- Covers the moving contacts of one phase in a 72.5 kV tap changer, above or below, so that no sharp part faces the earthed tank. It is also the seat of the contact spring.
- Datum: the stud line, and the axis of the pillar that carries the part.
- Pillar: 10 mm in diameter, shoulder 33 from the stud line, then an M6 end 9 long.
- Spring: 22 outside, 16 inside, 280 N, seated 40 from the stud line. It must stay centred.
- A fixed bar's edge runs 35 from the stud line and must be cleared.
- The part travels 73.5 mm to each side of the phase's middle, between two shield loops; the one it comes close to is then at its own potential. Their inner faces are 137 from the middle, their crowns 65 from the stud line.
- It may not stand out past the loops' crowns.
- 350 kV impulse, in oil at 110 °C.
- 1,800 a year.

The shield should cover as much as the travel allows and show the tank no edge. It is turned from aluminium 6061-T6, which keeps the moving mass low.

At the end of travel 137 − 73.5 = 63.5 mm is left from the axis to a loop. A diameter of 118 mm uses 59 mm of it and leaves 4.5 mm, seen from above. The plate is 10 mm thick, with 4 mm radii on both edges of the rim. Its outer face lies 50 mm from the stud line, 15 mm inside the loops' crowns. Its inner face passes the fixed bar with 5 mm to spare.

A boss, 15 mm in diameter and 7 mm high, reaches down to the pillar's shoulder. It fits in the spring with 0.5 mm all round and so centres it. It also gives length for the thread: the M6 hole is 13 mm deep from the boss's face. Its drill point stops 2.5 mm below the outer face, which stays smooth and unbroken.

The part in FreeCAD (millimetres):

```python
"""Shield disc. z = 0 is the plate's inner face, 40 mm from the stud line; z runs along the pillar's axis, away from that line."""

import math
import FreeCAD as App
import Part
from FreeCAD import Vector

CORE = {5: 4.2, 6: 5, 8: 6.8}  # tap drills
DISC_D = 118
DISC_T = 10
DISC_R = 4
DISC_BOSS_D, DISC_BOSS_H, DISC_DEPTH = 15, 7, 13


def point_of(d):
    """Length of a 118 degree drill's point."""
    return d / 2 / math.tan(math.radians(59))


def drilled(d, depth, thread=None):
    """The room of a blind hole that runs down from z = 0; a thread stops short of the bottom."""
    point = point_of(d)
    room = Part.makeCylinder(d / 2, depth, Vector(0, 0, -depth))
    room = room.fuse(Part.makeCone(0, d / 2, point, Vector(0, 0, -depth - point)))
    if thread is not None:
        room = room.fuse(Part.makeCylinder(thread / 2, depth - 1.5, Vector(0, 0, 1.5 - depth)))
    return room.removeSplitter()


def tapped(m, depth):
    return drilled(CORE[m], depth, m)


disc = Part.makeCylinder(DISC_D / 2, DISC_T)
disc = disc.makeFillet(DISC_R, [e for e in disc.Edges if isinstance(e.Curve, Part.Circle)])
boss = Part.makeCylinder(DISC_BOSS_D / 2, DISC_BOSS_H, Vector(0, 0, -DISC_BOSS_H))
disc = disc.fuse(boss).removeSplitter()

# the tapped hole runs up from the end of the boss
from_below = App.Placement(Vector(0, 0, -DISC_BOSS_H), App.Rotation(Vector(1, 0, 0), 180))
disc = disc.cut(tapped(6, DISC_DEPTH).transformed(from_below.toMatrix()))

result = disc
Part.show(result)
```
